- Bottom housing of a bench microscope weighing 550 g; it holds a circuit board and carries the upper housing. 200 a year, dry rooms.
- Datum: optical axis, bench at z = 0.
- Upper housing: stands at z = 27.9. Outline corners (−55.6, −21), (29.5, −32.3), (34, −28.5), (42, 31), (9, 73), (−8, 73), (−48, 61), (−61, 48), (−73, 8), (−73, −9); the four outermost, at x = −73 and y = 73, are rounded 9 mm. It must not shift sideways.
- Three M3 x 10 screws go up into it at (−64, −7), (0, 65), (30, 37), with 6 mm of thread.
- Board: 66 x 54 x 1.6 mm, holes 4 mm in from the edges, for 2.9 x 6.5 tapping screws. Its front left corner is at (−35.7, −19), the long edge turned −7.6°, parallel to the front. Four wires from the computer in the upper housing bring it 5 V and a serial link. The left part of its front edge stays within reach from outside.
- Motor leads enter at the back left, in two places.
- A thumb must reach a memory card just above, at the left end.

The job is a light, stiff tray with accurate seats, so I print a PLA tub, open side up, with floor and walls of 1.8 mm.

The upper housing stands on the wall's top at 27.9 mm. A rim 3.6 mm high surrounds it with 0.25 mm of play. The rim lies outside the wall, so the wall slopes out by 1.8 mm over the 4 mm below it and prints without support.

The three screws stand in 10 mm pillars. Their 6.4 mm wells stop at 24 mm, which leaves 3.9 mm under the heads and 6.1 mm of screw for the thread above. The wells and the front window need support; a key pushes it out of the wells.

Four 6.5 mm bosses lift the board to 6.6 mm, with 2.3 mm pilot holes. The window is 35.5 x 16 mm. Two notches, 10 mm wide, take the motor leads, and a 24 mm recess in the left wall makes room for the thumb.

The part in CadQuery (millimetres):

```python
"""Lower base."""

import cadquery as cq

M3_CLEAR = 3.4
FOOTPRINT = [(-55.6, -21), (29.5, -32.3), (34, -28.5), (42, 31), (9, 73), (-8, 73), (-48, 61), (-61, 48), (-73, 8), (-73, -9)]
WALL = 1.8
FLOOR = 1.8
STACK_Z = 27.9
SEAM_Z = 31.5
STACK_SCREWS = [(-64, -7), (0, 65), (30, 37)]
STACK_SEAT, CARD_BAY = STACK_Z - 3.9, (16, 40)
BOARD_PLANE = cq.Plane(cq.Location((-54.5, -16.5, 0), (0, 0, 1), -7.6))  # along the front wall
BOARD, BOARD_X, BOARD_Z = (66, 54, 1.6), 19, 6.6
BOARD_HOLES = [(BOARD_X + x, y) for x in (4, BOARD[0] - 4) for y in (4, BOARD[1] - 4)]
NOTCHES = [
    cq.Plane(cq.Location((-65, 34.5, 0), (0, 0, 1), 73)),
    cq.Plane(cq.Location((-28, 67, 0), (0, 0, 1), 17)),
]  # for the motor leads; +y points outward


def span(width):
    return -width / 2, width / 2


def block(xs, ys, zs, plane="XY"):
    """A box between two values on each axis."""
    return (
        cq.Workplane(plane)
        .workplane(offset=zs[0])
        .moveTo(sum(xs) / 2, sum(ys) / 2)
        .rect(xs[1] - xs[0], ys[1] - ys[0])
        .extrude(zs[1] - zs[0])
    )


def pegs(spots, d, zs, plane="XY"):
    """Upright cylinders between two heights."""
    return (
        cq.Workplane(plane)
        .workplane(offset=zs[0])
        .pushPoints(spots)
        .circle(d / 2)
        .extrude(zs[1] - zs[0])
    )


def footprint(z, grow=0):
    wire = cq.Wire.makePolygon([cq.Vector(x, y, z) for x, y in FOOTPRINT], close=True)
    wire = wire.fillet2D(9, [v for v in wire.Vertices() if max(-v.X, v.Y) > 70])
    return wire.offset2D(grow, "intersection")[0] if grow else wire


def prism(zs, grow=0):
    return cq.Workplane("XY").newObject([footprint(zs[0], grow)]).toPending().extrude(zs[1] - zs[0])


room = (
    prism((FLOOR, STACK_Z), -WALL)
    .cut(block((-30, WALL - 0.5), (CARD_BAY[0] - WALL, CARD_BAY[1] + WALL), (0, STACK_Z), BOARD_PLANE))
    .cut(pegs(STACK_SCREWS, 10, (0, STACK_Z)))
    .cut(pegs(BOARD_HOLES, 6.5, (0, BOARD_Z), BOARD_PLANE))
)

flare = cq.Solid.makeLoft([footprint(STACK_Z - 4), footprint(STACK_Z, WALL)], True)
part = (
    prism((0, STACK_Z - 4))
    .union(cq.Workplane(obj=flare))
    .union(prism((STACK_Z, SEAM_Z), WALL))
    .cut(prism((STACK_Z, SEAM_Z), 0.25))
    .cut(room)
    .cut(block((10, 45.5), (-8, 0), (3.8, 19.8), BOARD_PLANE))
    .cut(block((-30, -0.5), CARD_BAY, (0, SEAM_Z), BOARD_PLANE))  # recess for a thumb under the memory card
)
for notch in NOTCHES:
    part = part.cut(block(span(10), span(10), (STACK_Z - 8, SEAM_Z), notch))

result = (
    part.cut(pegs(STACK_SCREWS, 6.4, (0, STACK_SEAT)))  # the screws go in from below
    .cut(pegs(STACK_SCREWS, M3_CLEAR, (0, STACK_Z)))
    .cut(pegs(BOARD_HOLES, 2.3, (BOARD_Z - 5.7, BOARD_Z), BOARD_PLANE))
)
```
